This carrier holds a robotic mower's blade motor and slides 40 mm vertically with it, 26 N in all, amid wet grass; 15,000 a year. From the blade axis on the cutting deck's top face, carrier at its highest, it meets the motor (68 x 72 mm, flange 3.5 mm up, 26 mm register, four M4 screws on a 45 mm circle in 6 mm steel sleeves, 58 x 2 mm O-ring beneath, leads toward -x), the deck (60 mm bore, three 4.8 mm screws at radius 51 mm, at -14, 106 and 226 degrees), a bellows tied round the carrier's lowest 5 mm to keep water out, and a guide drum of 125 mm bore with a 6 mm slot toward +y, whose foot lies 47 mm up. An 8 mm rod at y 82 is free from 30 to 120 mm up, a 4 mm thick lifting ramp, sloping up to 11 degrees, lies at y 93 to 102, its middle 100 mm up, and ribs under the roof limit the rim's height to 119 mm.

The cup must slide, seal and stay cheap, so it is one moulding in PP-GF30, stiff and untroubled by water. Outside it is a true 124 mm cylinder, 0.5 mm clear of the drum. Draft would spoil that fit, so the mould splits lengthwise and slides form the inside.

A 5 mm arm passes the slot to a sleeve on the rod. Its lower edge in the slot is 88 mm up, so at the lowest setting it stays 1 mm above the slot's foot; at 87 mm it would meet the foot with no clearance. The rod leaves 90 mm, less 40 for travel; the sleeve takes 46. The weight hangs 97 mm from the ramp that lifts it, so each sleeve end carries about 26 x 97/46 = 55 N. The ramp pushes only 15 mm from the rod, too near to jam the sleeve. The bore is drilled and reamed to 8.1 mm. Two rounded pins take the ramp between them with 0.3 mm of play.

The floor is 3.5 mm, the sleeves' length, so steel carries the motor screws' clamp load, not warm plastic. An O-ring groove surrounds the motor screws. The deck's screw holes are blind, so no water passes them. A low ring underneath centres the deck, and a notch in the rim lets the leads out. The notch runs in to x -45, so it cuts right through the curved wall and opens 20 mm at the rim; ending at x -52, it would open only about 13 mm, with a knife edge beside the leads.

CAD program (CadQuery, mm):

```python
"""Motor cup. The blade axis is x = y = 0; the deck's top face lies at z = 93."""

import math
import cadquery as cq

WALL = 3
COVE = WALL / 2
PILOT = {2.2: 1.7, 2.9: 2.3, 3.5: 2.8, 4.2: 3.4, 4.8: 3.9}  # cored holes for thread-forming screws
LIFT = 40
DECK_TOP = 93
DECK_SCREW_R, DECK_SCREW_ANGLES = 51, (-14, 106, 226)
MOTOR_PCD = 45
LIMITER_D = 6
CUP_R = 62
CUP_FLOOR = 96.5
CUP_RIM = 211
MOTOR_SEAL = (58, 2)
SEAL_SQUEEZE = 0.22
ROD_AT = (0, 82)
SLEEVE_D = 13
SLEEVE_BORE = 8.1
SLEEVE_Z = (166, 212)
KNOB_Y = 140
KNOB_TURN = 315
RAMP_R = (38, 47)
RAMP_Z = 193
RAMP_T = 4


def tan(angle):
    return math.tan(math.radians(angle))


def polar(r, angle):
    return r * math.cos(math.radians(angle)), r * math.sin(math.radians(angle))


def peg(at, d, z0, z1, draft=0.6):
    """A boss or a cored hole: diameter d at z0, narrowing toward z1."""
    h = abs(z1 - z0)
    seat, way = cq.Vector(at[0], at[1], z0), cq.Vector(0, 0, math.copysign(1, z1 - z0))
    return cq.Workplane(obj=cq.Solid.makeCone(d / 2, d / 2 - h * tan(draft), h, seat, way))


def deck_screws():
    return [polar(DECK_SCREW_R, a) for a in DECK_SCREW_ANGLES]


DECK_BORE = MOTOR_PCD + 15


def motor_screws():
    return [polar(MOTOR_PCD / 2, a) for a in (45, 135, 225, 315)]


RAMP_RISE = LIFT / KNOB_TURN  # mm a degree
FORK_PIN, FORK_H, WEB_T = 4.6, 7.5, 5
FORK_HALF = RAMP_T / 2 + FORK_PIN / 2 * math.hypot(1, math.degrees(RAMP_RISE) / RAMP_R[0])  # from the ramp's middle to the centre of each pin's rounded edge


def cup_room():
    room = peg((0, 0), 2 * (CUP_R - 2.2), CUP_RIM, CUP_FLOOR, 0.55).edges("<Z").fillet(COVE)

    # A boss for each deck screw, tied to the wall by a rib
    length, rib_h = CUP_R - DECK_SCREW_R - 3, 13
    grow = 2 * rib_h * tan(0.6)
    rib = (
        cq.Workplane("XY", origin=(CUP_R - length / 2, 0, CUP_FLOOR - 1))
        .rect(length + grow, 2 + grow)
        .workplane(offset=rib_h)
        .rect(length, 2)
        .loft(ruled=True)
    )
    boss = peg((DECK_SCREW_R, 0), 9.6, CUP_FLOOR - 1, CUP_FLOOR + 14).union(rib)
    for a in DECK_SCREW_ANGLES:
        room = room.cut(boss.rotate((0, 0, 0), (0, 0, 1), a))

    holes = (
        cq.Workplane("XY", origin=(0, 0, DECK_TOP))
        .circle(26.1 / 2)
        .pushPoints(motor_screws())
        .circle((LIMITER_D + 0.1) / 2)
        .extrude(CUP_FLOOR + 1 - DECK_TOP)
    ) if False else (
        cq.Workplane("XY", origin=(0, 0, DECK_TOP))
        .pushPoints(motor_screws())
        .circle((LIMITER_D + 0.1) / 2)
        .extrude(CUP_FLOOR + 1 - DECK_TOP)
    )
    shaft = cq.Workplane("XY", origin=(0, 0, DECK_TOP)).circle(26.1 / 2).extrude(CUP_FLOOR + 1 - DECK_TOP)

    (bore, cord), floor = MOTOR_SEAL, CUP_FLOOR - MOTOR_SEAL[1] * (1 - SEAL_SQUEEZE)
    groove = (
        cq.Workplane("XY", origin=(0, 0, floor))
        .circle(bore / 2 + cord + 0.5)
        .circle(bore / 2 - 0.2)
        .extrude(CUP_FLOOR + 1 - floor)
    )

    # for the motor's leads; it runs in past the curved wall
    shrink = 2 * 12 * tan(5)
    notch = (
        cq.Workplane("XY", origin=(6.5 - CUP_R, 26, CUP_RIM - 12))
        .rect(21 - shrink, 20 - shrink)
        .workplane(offset=12)
        .rect(21, 20)
        .loft(ruled=True)
    )
    return room.union(holes).union(shaft).union(groove).union(notch)


tip, (low, high), lift = KNOB_Y - RAMP_R[1] - 1, SLEEVE_Z, (FORK_H - FORK_PIN) / 2
front, back = ROD_AT[1] - SLEEVE_D / 2 + 1, ROD_AT[1] + SLEEVE_D / 2 - 1

cup = cq.Workplane("XY", origin=(0, 0, DECK_TOP)).circle(CUP_R).extrude(CUP_RIM - DECK_TOP)

# centres the deck
spigot = (
    cq.Workplane("XZ")
    .polyline([
        (DECK_BORE / 2 - 2.1, DECK_TOP),
        (DECK_BORE / 2 - 2, DECK_TOP - 2),
        (DECK_BORE / 2 - 0.4, DECK_TOP - 2),
        (DECK_BORE / 2 - 0.25, DECK_TOP),
    ])
    .close()
    .revolve(360, (0, 0, 0), (0, 1, 0))
)

# The arm passes the drum's slot, and stays 1 mm above its foot at the lowest setting; its sleeve slides on the guide rod, and its two pins take the cam's ramp between them
arm = (
    cq.Workplane("YZ")
    .polyline([
        (CUP_R - 1, RAMP_Z - 12),
        (CUP_R + 6, RAMP_Z - 12),
        (front, low + 1),
        (back, low + 1),
        (tip, RAMP_Z - 11),
        (tip, RAMP_Z + 11),
        (back, CUP_RIM - 1),
        (CUP_R - 1, CUP_RIM - 1),
    ])
    .close()
    .extrude(WEB_T / 2, both=True)
)
sleeve = cq.Workplane("XY", origin=(*ROD_AT, low)).circle(SLEEVE_D / 2).extrude(high - low)
pins = (
    cq.Workplane("XZ", origin=(0, tip - 1, 0))
    .pushPoints([(0, RAMP_Z + FORK_HALF + lift), (0, RAMP_Z - FORK_HALF - lift - 0.3)])
    .slot2D(FORK_H, FORK_PIN, 90)
    .extrude(-10)
)
cup = cup.union(spigot).union(arm).union(sleeve).union(pins).cut(cup_room())

# Blind, so that no water passes the deck's screws.
for p in deck_screws():
    cup = cup.cut(peg(p, PILOT[4.8], DECK_TOP, CUP_FLOOR + 11.5))

cup = cup.cut(cq.Workplane("XY", origin=(*ROD_AT, low)).circle(SLEEVE_BORE / 2).extrude(high - low))

result = cup
```
